A rail cart must sense the end of its track: a sprung roller under it, 16 mm in diameter and 18 wide, has to be pushed up by something fixed to the floor, from 250 mm before the cart's stopping point until it stands there. The free roller's underside is 117 mm above the floor and it can rise 8 mm; it arrives at 20 m/min and may wander 5 mm to either side, while parts of the cart pass 135 mm above the floor and the foot of the rail begins 18 mm to one side of the roller's mid-plane. The floor is concrete, gritty and sometimes wet, and 200 are needed a year.

The roller needs a long, narrow edge at a fixed height, so I fold an angle from 6 mm S235 plate. Laser cutting gives the ramps at no extra cost.

The top stands at 122 mm. It lifts the roller 5 of its 8 mm and stays 13 below the passing cart. At full side play the edge reaches 5 + 3 = 8 mm from the roller's middle, still under its 9 mm half-width.

The flat is 300 mm long: 250 for the approach and 50 to spare. A 60 mm ramp at each end drops 20 mm, so the roller meets a slope of 1 in 3 and not a corner, also when the cart backs off.

The foot turns away from the rail and reaches 70 mm from the mid-plane. Two 13.5 mm holes, 300 apart, take M12 floor anchors. The inner bend radius is 8 mm.

The model, in CadQuery:

```python
"""Track cam."""

import cadquery as cq

RAIL_H = 107
CAM_T, CAM_TOP, CAM_FLAT, CAM_RAMP, CAM_FOOT = 6, RAIL_H + 15, 300, 60, 70
CAM_BEND_R = 8
CAM_DROP = 20
CAM_ANCHORS = [(48, y) for y in (-150, 150)]
CLEAR = {3: 3.4, 4: 4.5, 5: 5.5, 6: 6.6, 8: 9, 10: 11, 12: 13.5, 20: 22}  # ISO 273

t, half = CAM_T / 2, CAM_FLAT / 2 + CAM_RAMP
cam = (
    cq.Workplane("XZ")
    .moveTo(-t, CAM_TOP)
    .lineTo(-t, CAM_T + CAM_BEND_R)
    .tangentArcPoint((t + CAM_BEND_R, 0), relative=False)
    .lineTo(CAM_FOOT, 0)
    .lineTo(CAM_FOOT, CAM_T)
    .lineTo(t + CAM_BEND_R, CAM_T)
    .tangentArcPoint((t, CAM_T + CAM_BEND_R), relative=False)
    .lineTo(t, CAM_TOP)
    .close()
    .extrude(half, both=True)
)
for end in (-1, 1):  # ramps for the roller
    cam = cam.cut(
        cq.Workplane("YZ")
        .polyline([(end * half, CAM_TOP - CAM_DROP), (end * half, CAM_TOP), (end * CAM_FLAT / 2, CAM_TOP)])
        .close()
        .extrude(CAM_T, both=True)
    )
cam = (
    cam.copyWorkplane(cq.Workplane("XY", origin=(0, 0, CAM_T)))
    .pushPoints(CAM_ANCHORS)
    .hole(CLEAR[12])
)

result = cam
```
